Please add a threaded connection for a gauge to the relief pipe of a cryopump. It is delivered with a plug in it.

The pipe is vertical, of 304, 16 mm outside with a 1.5 mm wall. Datum is the centre of a 5 mm hole in its side, at the pipe's outer surface. The pipe is straight for 18 mm above the hole, where a bend begins, and for 24 mm below it, where it meets the vessel's end plate.

The plug has an M10 × 1 thread 8 mm long and seals with a ring under its hexagon.

Inside is high vacuum, and up to 20 kPa above the atmosphere when the pump vents. It is baked at up to 70 °C. The joint with the pipe is permanent and must not leak. One per pump makes 400 a year.

A 1.5 mm pipe wall would hold only one and a half turns of an M10 × 1 thread, so the thread needs its own block of metal. It is turned from 304 bar, which welds to the pipe.

The boss is 15 mm across, just less than the pipe, so the weld seam stays on the pipe. That leaves 2.5 mm of wall round the thread, and a flat 2 mm wide for the plug's sealing ring inside the 0.5 mm chamfer. A saddle of 8 mm radius is milled across the foot, which reaches 4 mm down the pipe's sides and keeps the boss square to it.

The boss stands 13 mm above the pipe. This is made up of 9.5 mm of thread for the 8 mm plug, 2 mm of drill run-out, and 1.5 mm of floor with a 5 mm bore that continues the hole in the pipe.

The part in FreeCAD (millimetres):

```python
"""Gauge boss. The origin is the datum; z points straight out of the pipe, and x runs up along it."""

import FreeCAD as App
import Part
from FreeCAD import Vector

EDGE = 0.5
PITCH = {3: 0.5, 4: 0.7, 5: 0.8, 6: 1, 10: 1, 14: 1.5, 16: 1, 20: 1.5, 34: 1.5}
ELBOW_D = 16
BOSS_D = 15
BOSS_L = 13
BOSS_SADDLE = 4
BOSS_BORE = 5
BOSS_M = 10
BOSS_THREAD = 9.5
UP, DOWN = Vector(0, 0, 1), Vector(0, 0, -1)
X = Vector(1, 0, 0)


def disc(d, z0, z1):
    return Part.makeCylinder(d / 2, z1 - z0, Vector(0, 0, z0))


def hole(p, place, d, depth, along=UP):
    return p.cut(Part.makeCylinder(d / 2, depth, place, along))


def tapped(p, place, m, depth, along=UP):
    """Blind thread, drilled two pitches deeper."""
    p = hole(p, place, m, depth, along)
    return hole(p, place, m - PITCH[m], depth + 2 * PITCH[m], along)


def rims(p, *places):
    """The round edges about z at these (diameter, height)."""
    return [e for e in p.Edges if isinstance(e.Curve, Part.Circle)
            and any(abs(2 * e.Curve.Radius - d) < 0.001
                    and (e.Curve.Center - UP * z).Length < 0.001 for d, z in places)]


p = disc(BOSS_D, -BOSS_SADDLE, BOSS_L)
p = p.cut(disc(BOSS_BORE, -BOSS_SADDLE, BOSS_L))
p = tapped(p, UP * BOSS_L, BOSS_M, BOSS_THREAD, DOWN)
p = p.makeChamfer(EDGE, rims(p, (BOSS_D, BOSS_L)))
p = hole(p, Vector(BOSS_D, 0, -ELBOW_D / 2), ELBOW_D, 2 * BOSS_D, X * -1)

result = p
Part.show(result)
```
